Behind the right front corner of a robot's base cover stands a laser scanner. Its slot in the cover needs a lining, so that one sees a clean recess and no wiring, and fingers and dust stay out.

Datum: the scanner's vertical axis, heights from the floor. x points to the robot's left, y rearward. The slot is open from 128 to 156. The scanner looks out at 135; its round head comes up from below, and is 42 across from 127 to its top at 155; under that it widens to a collar, 47 across from 125 down. Its view must stay free outside two lines from the axis, one through (87, -38), the other through (-35, 82).

The cover's inner face, at 142 high, lies at y = -31 in front, leaning 15 degrees, and at x = -40 beside the scanner, leaning 2.6 degrees and closing in by 6 degrees toward the rear. The corner between has a radius of about 29. The cover is 3 mm ABS, dark grey. No load but a hand. 200 a year.

Floor, ceiling, two slanting walls and a pocket round the scanner have to meet a cover that leans and curves. No single mould opening would release that shape, and 200 a year do not justify a tool with slides. It is printed from PA12 powder, with 2.5 mm walls, and glued into the corner.

The two walls lie on the given lines, which leaves the scanner 223 degrees of free view. Round the axis they open into a square well, 49 wide and turned 45 degrees, which clears the 42 mm head by 3.5. The well is closed above, 1 over the head. Below, the head comes in through a round hole of 48.5 in the floor.

A well open below over its whole square would leave 1.6 beside the head at its sides and 9 in its corners, where a thin finger gets in. So the 2.5 mm floor is carried on into the corners. Its hole leaves 1.4 all round at the lower edge, where the head widens toward its collar: too narrow for a finger, but more than the 0.8 by which the cover can shift on its screws. Against dust, a 3 mm sheet of soft foam is glued under the floor, cut to the well's outside, 54 square with rounded corners, with a 44 mm hole. It presses on the 47 mm collar by 1.5 all round, which is also more than that shift.

The outside follows the cover's inner face exactly, for a full glue line. There the walls arrive at a slant and would run out to feather edges, so both ends are cut back by 3 and finish blunt.

CAD program (build123d, mm):

```python
"""Right slot liner. Drawn in the robot's frame, not from the scanner's axis, which stands here at x = -286, y = -351; heights count from the floor. The left liner is drawn first, and mirrored."""

import math
from functools import cache
from build123d import *

CUT = Mode.SUBTRACT


def cos(a):
    return math.cos(math.radians(a))


def tan(a):
    return math.tan(math.radians(a))


def outline(*corners):
    """A flat face through corners (u, v) or (u, v, radius)."""
    with BuildSketch(mode=Mode.PRIVATE) as shape:
        with BuildLine():
            Polyline(*[c[:2] for c in corners], close=True)
        make_face()
        for u, v, r in (c for c in corners if len(c) > 2 and c[2]):
            fillet(shape.vertices().sort_by_distance((u, v, 0))[0], r)
    face = shape.face()
    return face if face.normal_at().Z > 0 else -face


def inset(corners, depth):
    """Anticlockwise corners with every side moved inward by depth (one value, or one for the side after each corner); the radii follow."""
    depths = depth if isinstance(depth, (list, tuple)) else [depth] * len(corners)
    moved = []
    for k, corner in enumerate(corners):
        p = Vector(*corner[:2])
        a, b = (p - Vector(*corners[k - 1][:2])).normalized(), (Vector(*corners[(k + 1) % len(corners)][:2]) - p).normalized()
        turn = a.cross(b).Z
        q = p + (b * depths[k - 1] - a * depths[k]) / turn
        radius = corner[2] - math.copysign(1, turn) * (depths[k - 1] + depths[k]) / 2 if len(corner) > 2 and corner[2] else 0
        moved.append((q.X, q.Y, radius))
    return moved


def both_sides(half):
    """The corners of the left half, followed by their mirror images."""
    return [*half, *[(-c[0], *c[1:]) for c in reversed(half)]]


TAPER = 6  # degrees by which each side of the cover closes in toward the rear
WALL = 3  # formed covers
BASE_Z = 172
SKIRT_Z = 50
BASE_Y, BASE_LEAN = -377, 15  # front of the top, and the lean of the front
BASE_X, BASE_DRAFT, BASE_CORNER, BASE_EDGE = 291, 2.6, 32, 6  # half width of the top at y = 0
LIP_X, LIP_Y, LIP_H = 216, -311, 12  # upstand round the opening in the cover's top
DIP_X = 69
DIP_END_X = 100
DIP_DEEP = 5
SLOT_Z, SLOT_TOP, LINER_T = 128, 156, 2.5
LINER_TIP = 3  # a liner's walls meet the cover at a slant, and are cut back so far to end blunt
SLOT_ENDS, SLOT_WELL = ((199, -389), (321, -269)), 49  # a slot's two walls fan out to these from the scanner, which stands in a square well
SLOT_HOLE = 48.5  # in the well's floor, for the scanner's head; a foam sheet glued under the floor closes the gap
SCANNER_X = 286
SCANNER_Y = -351


def base_plan(z, depth=0):
    """The base cover's outline at height z."""
    front = BASE_Y - (BASE_Z - z) * tan(BASE_LEAN)
    side = lambda y: BASE_X + (BASE_Z - z) * tan(BASE_DRAFT) - y * tan(TAPER)
    half = [(DIP_X, front + DIP_DEEP, 30), (DIP_END_X, front, 30), (side(front), front, BASE_CORNER), (side(0), 0)]
    return inset(both_sides(half), [depth / cos(BASE_LEAN)] * 2 + [depth, 0, depth] + [depth / cos(BASE_LEAN)] * 3)


@cache
def base_form(depth=0):
    """The base cover as a solid, with the upstand round its opening."""
    low, top = SKIRT_Z - 10, BASE_Z - depth
    with BuildPart() as form:
        for z in (low, top):
            with BuildSketch(Plane.XY.offset(z)):
                add(outline(*base_plan(z, depth)))
        loft(ruled=True)
        fillet([e for e in form.edges().group_by(Axis.Z)[-1] if e.center().Y < -1], BASE_EDGE - depth)
        lip = inset(both_sides([(LIP_X, LIP_Y, 30), (LIP_X, 0)]), [depth, 0, depth, depth])
        for z, lean in ((top, 0), (top + 2 * LIP_H, 2)):
            with BuildSketch(Plane.XY.offset(z)):
                add(outline(*inset(lip, [lean, 0, lean, lean])))
        loft(ruled=True)
    return form.part


def slot_planes(side):
    """A scanner slot's two walls, from the scanner's axis: z points out of the corner, y up."""
    centre = Vector(side * SCANNER_X, SCANNER_Y)
    ways = [(Vector(side * x, y) - centre).normalized() * side * sense for (x, y), sense in zip(SLOT_ENDS, (-1, 1))]
    return [Plane(centre, x_dir=along, z_dir=along.cross(Vector(0, 0, 1))) for along in ways]


@cache
def make_left_slot_liner():
    """Floor, walls and ceiling of a scanner slot, glued into the base cover's corner."""
    with BuildPart() as liner:
        for skin, mode in ((LINER_T, Mode.ADD), (0, CUT)):
            for wall in slot_planes(1):
                with BuildSketch(wall.offset(-skin)):
                    with Locations((0, (SLOT_Z + SLOT_TOP) / 2)):
                        Rectangle(200, SLOT_TOP - SLOT_Z + 2 * skin)
                extrude(amount=100, mode=mode)
            with BuildSketch(Plane((SCANNER_X, SCANNER_Y, SLOT_Z - skin))):
                RectangleRounded(SLOT_WELL + 2 * skin, SLOT_WELL + 2 * skin, 6 + skin, rotation=45)
            extrude(amount=SLOT_TOP - SLOT_Z + 2 * skin, mode=mode)
        with Locations((SCANNER_X, SCANNER_Y, SLOT_Z)):  # the head comes up through the floor
            Cylinder(SLOT_HOLE / 2, 3 * LINER_T, mode=CUT)
        add(base_form(WALL), mode=Mode.INTERSECT)
        upright = liner.edges().filter_by(lambda edge: edge.bounding_box().size.Z > SLOT_TOP - SLOT_Z + LINER_T)
        chamfer([upright.sort_by(Axis.X)[0], upright.sort_by(Axis.Y)[-1]], LINER_TIP)
    return liner.part


left = make_left_slot_liner()

with BuildPart() as right:
    add(mirror(left, about=Plane.YZ, mode=Mode.PRIVATE))

result = right.part
```
